Design the head of an ant-shaped walking robot. It gives the robot its face and houses the radio receiver.

Datum: the neck, midway between two body plates; x forward, z up.
- The plates' inner faces are at z = ±24.5 and end at x = -1 on the centre line. M3 screws come through both at x = -9, y = ±10. Under the upper plate a guide 28.6 mm wide stops at x = -14.8.
- The head slides in from the front after the plates are joined.
- The front legs' inner ends swing through the neck up to x = 6, within 13 mm of the mid-plane; their servos, up to 19 mm from it, reach x = 1 beyond y = ±21.
- Receiver: 36 x 22 x 8 mm, 7 g, on foam tape 30 x 20 mm. It goes in from the neck, and its lead leaves the same way.
- At most 140 mm forward of the neck, and as light as practical.
- It carries only itself and the receiver. Dry rooms; 20 a year.

A rounded hollow body that is open only at the neck suits PA12 powder printing: no supports are left inside, and the loose powder runs out of the mouth. The wall is 1.5 mm, measured square to the skin, and the head reaches 124.5 mm forward.

Two tongues, 28 mm wide and 6.5 and 6.2 mm thick, go between the plates. The upper one bears on its plate; 0.3 mm of play is left under the lower one, so the head still slides in if the print is a little large. Their tips are chamfered 1 mm. Each has two holes for M3 heat-set inserts.

The back is scooped out to x = 13 over a height of 36 mm, which together with the rounded neck clears the legs, with a 3 mm wall behind the scoop. Through it a mouth of 30 x 26 mm passes the receiver. A shelf 24 mm wide, level with the mouth's lower edge and standing on a web, takes the tape.

The model, in CadQuery:

```python
"""Head."""

from math import copysign, cos, hypot, pi, sin
import cadquery as cq

GAP = 49  # between the body plates
SHELL_SCREW_X = 91
SHELL_SCREW_Y = 10
NECK_X = 100
SHELL_WALL = 1.5
FULLNESS = 2.2
HEAD = [
    (-6, 20, -21, 20, 7), (5, 35.5, -25, 26.5, -2), (16, 44, -27, 28.5, -6), (28, 47, -27, 29, -6),
    (42, 46.5, -25, 27.5, -4), (60, 42.5, -21.5, 24, -3), (80, 35.5, -17.5, 19, -2), (98, 27, -13.5, 14, -1),
    (111, 19.5, -10.5, 10, -0.5), (119, 12.5, -7.5, 6.5, -0.5), (123, 6.5, -4.5, 3.5, -0.5), (124.5, 1.5, -1.5, 0.5, -0.5),
]
HEAD_ROOM = 9
TONGUE_W, TONGUE_T, TONGUE_L, TONGUE_RAMP = 28, 6.5, 14.5, 3
TONGUE_PLAY, TONGUE_CHAMFER = 0.3, 1  # the upper tongue bears on the top plate; the play is under the lower one
TONGUE_HOLES = [(SHELL_SCREW_X - NECK_X, side * SHELL_SCREW_Y) for side in (1, -1)]
SCOOP, SCOOP_R, BACK_WALL = 13, 11, 3  # the back is scooped out to clear the front legs' inner ends
MOUTH_W, MOUTH_H, MOUTH_Z = 30, 26, 2
SHELF_Z, SHELF_T, SHELF_L, SHELF_W = MOUTH_Z - MOUTH_H / 2, 1.5, 50, 24


def ring(points):
    """A smooth closed curve."""
    edge = cq.Edge.makeSpline([cq.Vector(*p) for p in points], periodic=True, parameters=list(range(len(points) + 1)))
    return cq.Wire.assembleEdges([edge])


def oval(x, half, bottom, top, widest):
    turns = [2 * pi * k / 16 for k in range(16)]
    full = lambda v: copysign(abs(v) ** (2 / FULLNESS), v)
    return ring([(x, half * full(sin(t)), widest - full(cos(t)) * (widest - bottom if cos(t) > 0 else top - widest)) for t in turns])


def inside(rows):
    """The rows of the room within a shell: each size less the wall, measured square to the skin."""
    inner = []
    for before, row, after in zip(rows, rows[1:], rows[2:]):
        wall = [SHELL_WALL * hypot(1, (after[k] - before[k]) / (after[0] - before[0])) for k in (1, 2, 3)]
        inner.append((row[0], row[1] - wall[0], row[2] + wall[1], row[3] - wall[2], row[4]))
    return inner


def loft(rows):
    return cq.Workplane(obj=cq.Solid.makeLoft([oval(*row) for row in rows]))


def scoop(wall):
    """The scoop in the back, grown by a wall."""
    return (
        cq.Workplane("XY", origin=(SCOOP - 25, 0, 0))
        .box(50 + 2 * wall, 120, GAP - 2 * (TONGUE_T - wall))
        .edges("|Y")
        .fillet(SCOOP_R + wall)
    )


def shell(rows, room_rows, fittings):
    """A hollow body with two tongues that go between the body plates; the fittings stay standing in its room."""
    upper, lower = GAP / 2, TONGUE_PLAY - GAP / 2
    room = loft(inside(rows[:room_rows + 2])).cut(scoop(BACK_WALL)).cut(fittings)

    root = GAP / 2 - TONGUE_T - 1
    tongues = (
        cq.Workplane("XZ")
        .polyline([
            (TONGUE_CHAMFER - TONGUE_L, upper), (-TONGUE_L, upper - TONGUE_CHAMFER),
            (-TONGUE_L, lower + TONGUE_CHAMFER), (TONGUE_CHAMFER - TONGUE_L, lower),
            (-TONGUE_RAMP, lower), (0, -root), (0, root), (-TONGUE_RAMP, upper),
        ])
        .close()
        .extrude(TONGUE_W / 2, both=True)
    )
    mouth = (
        cq.Workplane("YZ")
        .center(0, MOUTH_Z)
        .rect(MOUTH_W, MOUTH_H)
        .extrude(SCOOP + BACK_WALL + 1)
    )
    # heat-set inserts M3
    inserts = cq.Workplane("XY").pushPoints(TONGUE_HOLES).circle(2).extrude(GAP / 2, both=True)

    return loft(rows).union(tongues).cut(scoop(0)).cut(room).cut(mouth).cut(inserts)


# for the receiver, on a web
shelf = (
    cq.Workplane("XY", origin=(0, 0, SHELF_Z - SHELF_T))
    .box(2 * SHELF_L, SHELF_W, SHELF_T, centered=(True, True, False))
    .union(
        cq.Workplane("XY", origin=(0, 0, SHELF_Z - GAP))
        .box(2 * SHELF_L, SHELF_T, GAP, centered=(True, True, False))
    )
)

result = shell(HEAD, HEAD_ROOM, shelf)
```
